A bracket carries a removable marking head beside its column. Datum: middle of the head's underside; x right, y back.
- The head stands on two feet, 10 x 26 mm, at (±93, 0), z −0.5. M5 clamp levers hold it from below, and 6 mm pins at (±93, 8) locate it. The rest of its underside, at z 0, must not touch. Its body is 218 mm wide and 121 mm deep, centred on the datum.
- A striker hangs through, and sweeps x ±77, y ±47.
- The column's carriage offers two upright bars, 10 mm wide, with flat faces at y 86 and M5 threads at x 141 and 185, z −21 and 79.
- A straight upper edge at z 93, near x 163, is the pointer for a height scale.
- Load: 250 N down at (−93, 0), without damage.
- Clamp levers need hand room below.
- 1,000 a year; no money for die-casting tools.

The load hangs 256 mm to one side of its fixing, so the shape is a tall back wall with a shelf and gussets. Milling that from solid wastes most of the block; a sand casting in A356 gives it directly, with 1° of draft and 5 mm fillets.

The wall runs from z −32 to 93. Twisted by 250 N × 81.5 mm = 20 N m, it would stay under 10 MPa in shear even if it were 7.3 mm thick throughout, as it is at its top edge. Gussets, 9 mm thick at the shelf, stiffen the two arms. The bay between them is 172 mm wide and reaches back to y 52, clear of the striker.

Only the faces that matter are milled: the back, the spots under the screw heads, and two small seats 1 mm above the cast shelf. These seats carry the head's feet, so the rough shelf stays 1.5 mm below the head. The pin holes are 0.03 mm under size for a press fit.

The part in CadQuery (millimetres):

```python
"""Cradle."""

import math
import cadquery as cq

clear = {2: 2.4, 3: 3.4, 4: 4.5, 5: 5.5, 6: 6.6, 8: 9}
dowel_grip = 0.03
column_x, column_y = 122, 95
carriage_z = 188
bar_x = 22
bar_front = -57
cradle_hole = 33
cradle_pitch = 100
head_x, head_y, head_z = -41, -48, 242
shelf_t, cradle_front, cradle_face, cradle_top, cradle_bottom, cradle_right = 8, -54, 77, 93, -32, 195
cradle_back = column_y + bar_front - head_y
arm_inner, gusset_front, gusset_back, gusset_t, cradle_bay = 86, 129, 122, 9, 52
cradle_draft, cradle_seat = 1, cradle_back - 6
shelf_top, seat_h, seat_size = -1.5, -0.5, (13, 31)  # the head's feet stand on two milled seats, so that the rest of its underside clears the cast shelf
cradle_screws = [(column_x - head_x + x, carriage_z + cradle_hole + up - head_z) for x in (-bar_x, bar_x) for up in (0, cradle_pitch)]
stud_x, dowel_y, dowel_d = 93, 8, 6


def mirrored(line):
    """A closed outline from its right half."""
    return [*line, *((-x, *rest) for x, *rest in reversed(line))]


def flat(corners, z):
    """A level outline from corners (x, y) or (x, y, radius)."""
    wire = cq.Wire.makePolygon([cq.Vector(c[0], c[1], z) for c in corners], close=True)
    for x, y, r in (c for c in corners if len(c) > 2):
        corner = min(wire.Vertices(), key=lambda v: math.hypot(v.X - x, v.Y - y))
        wire = wire.fillet2D(r, [corner])
    return wire


def shifted(points, by):
    """The closed line through the points, moved to its right by so much."""
    out = []
    for k, here in enumerate(points):
        sides = [(points[k - 1], here), (here, points[(k + 1) % len(points)])]
        n0, n1 = [cq.Vector(b[1] - a[1], a[0] - b[0], 0).normalized() for a, b in sides]
        mitre = (n0 + n1) * (1 / (1 + n0.dot(n1)))
        out.append((here[0] + by * mitre.x, here[1] + by * mitre.y, *here[2:]))
    return out


def drafted(corners, z, length, angle):
    """A prism from the height z that grows by the angle (shrinks, if that is negative)."""
    area = sum(a[0] * b[1] - b[0] * a[1] for a, b in zip(corners, [*corners[1:], corners[0]]))
    grown = shifted(corners, math.copysign(1, area) * abs(length) * math.tan(math.radians(angle)))
    return cq.Solid.makeLoft([flat(corners, z), flat(grown, z + length)], True)


cradle_studs = [(-stud_x, 0), (stud_x, 0)]
cradle_dowels = [(-stud_x, dowel_y), (stud_x, dowel_y)]


def cradle_casting(stock=0.0):
    """The casting, parted at the shelf's underside; stock is what the back face and the seats have for milling."""
    parting, back = -shelf_t, cradle_back + 2 + stock
    outer = lambda y, less=0: gusset_front - less + (gusset_back - gusset_front) * (y - cradle_front) / (cradle_face - cradle_front)
    plan = [
        (-outer(back), back),
        (-gusset_front, cradle_front, 4),
        (-arm_inner, cradle_front, 4),
        (-arm_inner, cradle_bay, 14),
        (arm_inner, cradle_bay, 14),
        (arm_inner, cradle_front, 4),
        (gusset_front + 3, cradle_front, 6),
        (cradle_right, cradle_face - 5, 6),
        (cradle_right, back),
    ]
    bay = mirrored([(outer(-80, gusset_t), -80), (outer(cradle_face, gusset_t), cradle_face)])
    wing = [(outer(-80), -80), (cradle_right + 30, -80), (cradle_right + 30, cradle_face), (outer(cradle_face), cradle_face)]

    casting = cq.Workplane(obj=drafted(plan, parting, cradle_top + shelf_t, -cradle_draft)).union(
        cq.Workplane(obj=drafted(plan, parting, cradle_bottom + shelf_t, -cradle_draft))
    )
    for room in (bay, wing):
        for floor, depth in ((shelf_top, 120), (parting, -50)):
            pocket = (
                cq.Workplane(obj=drafted(room, floor, depth, cradle_draft))
                .edges()
                .filter(lambda e: abs(e.Center().z - floor) < abs(depth) - 1)
                .fillet(5)
            )
            casting = casting.cut(pocket)

    slopes = (
        [(cradle_front - 1, 6.5), (cradle_face + 1, cradle_top + 1), (cradle_front - 1, cradle_top + 1)],
        [(cradle_front + 2, -shelf_t), (cradle_front - 1, -shelf_t), (cradle_front - 1, cradle_bottom - 1), (cradle_face, cradle_bottom - 1)],
    )
    for slope in slopes:
        casting = casting.cut(cq.Workplane("YZ").polyline(slope).close().extrude(cradle_right + 5, both=True))

    left, right = -gusset_front - 1, cradle_right + 0.5
    low, high = cradle_bottom - 0.5, cradle_top + 0.5
    rounded = cq.Workplane().box(right - left, 200, high - low).translate(((left + right) / 2, 0, (low + high) / 2))
    for x, z, r in [(left, low, 12), (right, low, 10), (right, high, 12), (left, high, 55)]:
        rounded = rounded.edges("|Y").edges(cq.selectors.NearestToPointSelector((x, 0, z))).fillet(r)
    casting = casting.intersect(rounded)

    for x, _ in cradle_studs:
        seat = oblong(x - seat_size[0] / 2, x + seat_size[0] / 2, -seat_size[1] / 2, seat_size[1] / 2)
        casting = casting.union(cq.Workplane(obj=drafted(seat, shelf_top, seat_h - shelf_top + stock, -45)))
    return casting


def oblong(x0, x1, h0, h1):
    return [(x0, h0), (x1, h0), (x1, h1), (x0, h1)]


cradle = (
    cradle_casting()
    .cut(cq.Workplane(origin=(-200, cradle_back, -50)).box(400, 10, 150, centered=False))
    .cut(cq.Workplane("XZ", origin=(0, cradle_back, 0)).pushPoints(cradle_screws).circle(clear[5] / 2).extrude(12))
    .cut(cq.Workplane("XZ", origin=(0, cradle_seat, 0)).pushPoints(cradle_screws).circle(11 / 2).extrude(4))
    .cut(cq.Workplane().pushPoints(cradle_studs).circle(clear[5] / 2).extrude(-shelf_t))
)

dowel_r, lead = (dowel_d - dowel_grip) / 2, 0.3
cradle = cradle.cut(cq.Workplane(origin=(0, 0, seat_h)).pushPoints(cradle_dowels).circle(dowel_r).extrude(-shelf_t))
for x, y in cradle_dowels:
    mouth = cq.Solid.makeCone(dowel_r + lead, dowel_r, lead, cq.Vector(x, y, seat_h), cq.Vector(0, 0, -1))
    cradle = cradle.cut(cq.Workplane(obj=mouth))

result = cradle
```
